- A short shaft that carries one plastic gear in a toy's gearbox and turns with it, at up to about 2,000 rpm in grease.
- Needed: 150,000 a year.
- Positions in mm from the vehicle's middle plane. Inner steel plate: 12.0 to 12.8, hole 1.9. Outer steel plate: 30.5 to 31.3, hole 2.7.
- The gear fills the space from 13.15 to 30.35. Its bore has a tight seat of 1.9 from 21 to 26 and is wider elsewhere.
- The gear is already between the plates when the shaft is pushed in from outside. The shaft must find the far hole before it grips the gear.
- Load: at stall, 12 N from a gear mesh at 17.
- Free space: inward to 6, outward to 34.

The order of assembly shapes this shaft. It has three steps, growing outward: a 1.8 mm pilot, a 2.0 mm land that grips the gear, and a 2.6 mm head.

The pilot slips through the gear's 1.9 mm seat. When the land reaches the seat's outer end there are 5.3 mm still to go, and the tip is at 12.3 mm, already inside the inner plate's hole. The gear and that hole then keep the shaft in line while it is pressed home.

The head stops against the gear's end face, which sets the depth, and it is also the outer journal. The pilot is the inner one. Both have 0.1 mm of play.

At stall the inner plate takes about 9 N, 8.3 mm from the land. That bends the pilot by 74 N·mm, or 130 MPa on 1.8 mm, which hard brass carries. Brass also runs well in greased steel holes, so no bushes are needed. At this number, heading from wire beats turning.

The part in CadQuery (millimetres):

```python
"""Lay shaft."""

import cadquery as cq


def turned(*corners):
    """A body of revolution about Z through (radius, z) corners."""
    return cq.Workplane("XZ").polyline(corners).close().revolve(360, (0, 0), (0, 1))


SHAFT_D = 2
LEAD_IN = 0.3
SHAFT_PILOT = 1.8
SHAFT_HEAD = 2.6
GEAR_SEAT_Y = (21, 26)
FRAME_T = 0.8
CHEEK_Y = 30.5
BRIDGE_Y = 12
GEAR_Y = BRIDGE_Y + FRAME_T + 0.35  # where the gear begins; 0.35 of its 0.5 end play lies at this end
GEAR_LONG = CHEEK_Y - 0.15 - GEAR_Y
SHAFT_END_Y = 32
LAY_SHAFT_Y = 7


def pin_outline(start, *steps):
    """The (radius, z) corners of a stepped pin with chamfered ends. steps: diameter, end, and the length of the cone that leads into the step."""
    corners = [(0, start), (steps[0][0] / 2 - LEAD_IN, start)]
    for d, end, cone in steps:
        corners += [(d / 2, start + cone), (d / 2, end)]
        start = end
    r, end = corners.pop()
    return corners + [(r, end - LEAD_IN), (r - LEAD_IN, end), (0, end)]


GEAR_STEPS = [(SHAFT_D, GEAR_Y + GEAR_LONG, LEAD_IN), (SHAFT_HEAD, SHAFT_END_Y, 0)]
LAY_SHAFT = pin_outline(LAY_SHAFT_Y, (SHAFT_PILOT, GEAR_SEAT_Y[0] - LEAD_IN, LEAD_IN), *GEAR_STEPS)

result = turned(*LAY_SHAFT)
```
